- Holds the root of a drone's landing leg under a flat belly plate.
- Leg: a 16 mm round tube, straight for the first 48 mm from its inner end, then bending down. Datum: that inner end.
- The tube's axis lies 10 mm below the plate, parallel to it.
- Two M4 bolts pass up through block, tube and plate, 10 and 34 mm from the datum. Their heads, 7 mm across, are below.
- Landing load: 80 N upward at the foot, 280 mm out from the datum.
- Room: no longer than the tube's straight part; free below and to the sides.
- Mud, wet grass and hard knocks.
- 480 a year.

The same section runs the full length, but it is not a stock one. A year's blocks take only 21 m of it, about 10 kg, which is far too little for a die of its own, and an extruded bore would vary by more than the 0.1 mm of play on the tube. So the block is sawn from 20 mm square aluminium bar, bored through, milled along its two lower edges and drilled in a jig.

The foot's 80 N acts 236 mm beyond the block's mouth, a moment of 19 N m. The tube passes it on by pressing on opposite sides of the bore's two ends. Length keeps those forces down: at 44 mm they are about 430 N at the inner end and 510 N at the mouth, and the bend starts only 4 mm further out.

The section is 20 × 20 mm with a 16.1 mm bore, a slide fit on the tube with about 2 mm of wall at the thinnest. The flat top lies on the plate and keeps the block from rocking. The lower edges are chamfered by 4 mm, which leaves a 12 mm flat for the bolt heads. Both bolt holes are 4.5 mm.

CAD program (CadQuery, mm):

```python
"""Leg block."""

import cadquery as cq

CLEAR = {2: 2.2, 3: 3.4, 4: 4.5}  # clearance holes by thread
LEG_D = 16
LEG_BOLTS = (10, 34)  # from the leg's inner end
LEG_BLOCK = (44, 20, 20)
LEG_BLOCK_BORE, LEG_BLOCK_CHAMFER = LEG_D + 0.1, 4

length, width, height = LEG_BLOCK
block = (
    cq.Workplane("XY")
    .box(length, width, height, centered=(False, True, True))
    .edges("|X and <Z")
    .chamfer(LEG_BLOCK_CHAMFER)
    .faces(">X")
    .workplane(origin=(0, 0, 0))
    .hole(LEG_BLOCK_BORE)
    .faces(">Z")
    .workplane(origin=(0, 0, 0))
    .pushPoints([(x, 0) for x in LEG_BOLTS])
    .hole(CLEAR[4])
)

result = block
```
